Three equal brackets hold a breaker, a fuse holder and a terminal block behind a cabinet's rear panel, so that their fronts reach the panel's openings. The mounting face is 59 mm ahead of the panel's inner side. Heights count from the device's middle. Two M4 screws at 54 mm each side of the centre line hold a 130 mm rail or the block. The panel is screwed on from outside with M4 at 85 mm each side, 7 and 57 mm down. The terminal position also needs an M6 earth stud 56 mm each side, 56 mm down. The widest device takes 120 mm, the cables leave upward and downward, and other gear begins 8 mm ahead of the mounting face. The bracket must leave the breaker's opening in the panel free, which is 144 mm wide. About level with the mounting face, cable looms rise 88 mm each side of the centre line. Pulling a fuse puts 40 N on the bracket. With 600 cabinets a year, 1,800 are needed.

The device has to stand 59 mm off the panel with its cables free above and below, which suggests a hat section open at both ends. I fold it from 1.5 mm galvanised sheet: a mounting face, two walls 145 mm apart inside, and brims that reach 95 mm out for the panel's screws.

It runs from 20 mm above the device's middle to 70 mm below. The longer lower part takes the second pair of panel screws and the earth studs. The 40 N pull is shared by two walls 90 mm wide, so stiffness is ample.

All M4 threads are drawn and tapped collars, because a nut would sit on the front of the sheet, where it is hard to hold once the bracket is in the cabinet. Those on the mounting face are 1.3 mm high and end 2.8 mm ahead of it, sheet included. A 6 mm screw through the rail's 1 mm base reaches 5 mm ahead, which leaves 3 of the 8 mm. Every bracket gets the 6 mm earth holes, though only one uses them, so there is a single part. It is punched, then bent brims first.

The part in build123d (millimetres):

```python
"""Saddle. Hat bracket behind the rear panel; the face that carries rail or terminal block is y = 0."""

from build123d import *

FRAME_T = 1.5
COLLAR_H = 1.3  # drawn and tapped collars
REAR_Y = 878
FRAME_REAR = REAR_Y - FRAME_T
SADDLE_SCREW_X = 85
SADDLE_SCREW_DROPS = (7, 57)
SADDLE_X, SADDLE_BRIM, SADDLE_FIX_X = 74, 95, 54
SADDLE_UP, SADDLE_DOWN = 20, 70
DIN_D = 7.5
DIN_SETBACK = 53
DIN_Y = REAR_Y - DIN_SETBACK  # the lips' front face
SADDLE_Y = DIN_Y - DIN_D
EARTH_X = 56
EARTH_DROP = 56
RIGHT = (1, 0, 0)
BACK = (0, 1, 0)
UP = (0, 0, 1)
SIDES = (-1, 1)
ON, UNDER = (Align.CENTER, Align.CENTER, Align.MIN), (Align.CENTER, Align.CENTER, Align.MAX)


def facing(way, points):
    """Places whose z axis points along way: a screw's head lies on that side."""
    return [Location(Plane(tuple(p), x_dir=BACK if way[0] else RIGHT, z_dir=way)) for p in points]


def behind(places, depth):
    """The same axes, seen from the far face of the work."""
    return [place * Pos(0, 0, -depth) * Rot(180, 0, 0) for place in places]


def outline(points, radii=None):
    """A closed sketch through points; radii: corner number to radius."""
    with BuildSketch() as sketch:
        with BuildLine():
            Polyline(*points, close=True)
        make_face()
        for corner, radius in (radii or {}).items():
            fillet(sketch.vertices().sort_by_distance((*points[corner], 0))[0], radius)
    return sketch.sketch


def bent(points, t):
    """The section of a folded sheet: one face runs through points, the metal lies to their left."""
    line = [Vector(p) for p in points]
    ways = [(b - a).normalized() for a, b in zip(line, line[1:])]
    lefts = [Vector(-w.Y, w.X) for w in ways]
    far = [p + (a + b) * (t / (1 + a.dot(b))) for p, a, b in zip(line, lefts[:1] + lefts, lefts + lefts[-1:])]
    radii = {}
    for k, (a, b) in enumerate(zip(ways, ways[1:]), 1):
        radii[k], radii[-1 - k] = (2 * t, t) if a.cross(b).Z > 0 else (t, 2 * t)
    return outline([(p.X, p.Y) for p in line + far[::-1]], radii)


def along_z(sketch, z0, z1, mode=Mode.ADD):
    """Extrudes a sketch drawn in (x, y)."""
    extrude(Plane.XY.offset(z0) * sketch, z1 - z0, dir=UP, mode=mode)


def holes(places, d, depth=8):
    with Locations(*places):
        Cylinder(d / 2, depth, align=UNDER, mode=Mode.SUBTRACT)


def pegs(places, d, length):
    with Locations(*places):
        Cylinder(d / 2, length, align=ON)


def tapped_collars(places, d, t):
    """Collars drawn away from the face that the places lie on, and tapped."""
    pegs(behind(places, t), d + t, COLLAR_H)
    holes(places, d, t + COLLAR_H)


reach, x = FRAME_REAR - SADDLE_Y, SADDLE_X - FRAME_T
with BuildPart() as saddle:
    along_z(bent([(SADDLE_BRIM, reach), (x, reach), (x, 0), (-x, 0), (-x, reach), (-SADDLE_BRIM, reach)], FRAME_T), -SADDLE_DOWN, SADDLE_UP)
    tapped_collars(facing(BACK, [(s * SADDLE_SCREW_X, reach, -drop) for s in SIDES for drop in SADDLE_SCREW_DROPS]), 4, FRAME_T)
    tapped_collars(facing(BACK, [(s * SADDLE_FIX_X, 0, 0) for s in SIDES]), 4, FRAME_T)
    holes(facing(BACK, [(s * EARTH_X, 0, -EARTH_DROP) for s in SIDES]), 6)

result = saddle.part
```
